Live coil pins and the edge of a circuit board stand close to the earthed bore of a motor housing, and this part insulates them from it on a 390 V bus, at winding heat. Heights run from the end of the stator's iron: the board and the coil carriers below it are 52.6 mm across, the board's top lies at 10 and the pins end at 11.2, the bore is 53.4 mm, and the rim of the end cover enters it down to 19. The pins stand in twelve pairs at radius 25, 2.4 mm apart within a pair, and midway between two pairs three cores of 1.3 mm, side by side at 2.5 mm pitch, come in through the housing at a height of 14.5; 50,000 a year.

Only 0.4 mm lies between board and bore, too little for a moulded wall, so I take 0.25 mm film, PET faced with aramid paper, cut on a steel-rule die and rolled hot. It has 0.08 mm of play inside and 0.07 mm outside.

The sleeve runs from 1 to 14 mm above the iron, so it passes the pins' tips by 2.8 mm and stays 5 mm short of the end cover's rim.

A notch 8.7 mm wide, open at the top, lets the three cores through; together they are 6.3 mm wide. Its edges stop about 0.5 mm before the nearest pins, which stay covered. The 0.2 mm seam runs down from the middle of the notch, so it too lies midway between two pairs of pins.

CAD program (CadQuery, mm):

```python
"""Stator sleeve. z = 0 is its lower edge, 1 mm above the end of the stator's iron."""

import cadquery as cq

FILM_T = 0.25
INSULATOR_R = 26.3
OUTER_CHEEK_H = 8.4
BOARD_T = 1.6
SLEEVE_Z, SLEEVE_L, SLEEVE_SEAM, SLEEVE_PLAY = 1, 13, 0.2, 0.08  # from the end of the stack
SLEEVE_NOTCH_W = 8.7
SLEEVE_R, SLEEVE_NOTCH_Z = INSULATOR_R + SLEEVE_PLAY, OUTER_CHEEK_H + BOARD_T - SLEEVE_Z - 0.1


def make_stator_sleeve():  # film between the terminals and the housing, notched at its seam for the phase cores
    sleeve = plain_ring(2 * (SLEEVE_R + FILM_T), 2 * SLEEVE_R, SLEEVE_L)
    for width, z in ((SLEEVE_SEAM, 0), (SLEEVE_NOTCH_W, SLEEVE_NOTCH_Z)):
        sleeve = sleeve.cut(
            cq.Workplane("XY", origin=(SLEEVE_R, 0, z))
            .box(SLEEVE_R, width, SLEEVE_L, centered=(True, True, False))
        )
    return sleeve


def plain_ring(outside, bore, height):
    return cq.Workplane("XY").circle(outside / 2).circle(bore / 2).extrude(height)


result = make_stator_sleeve()
```
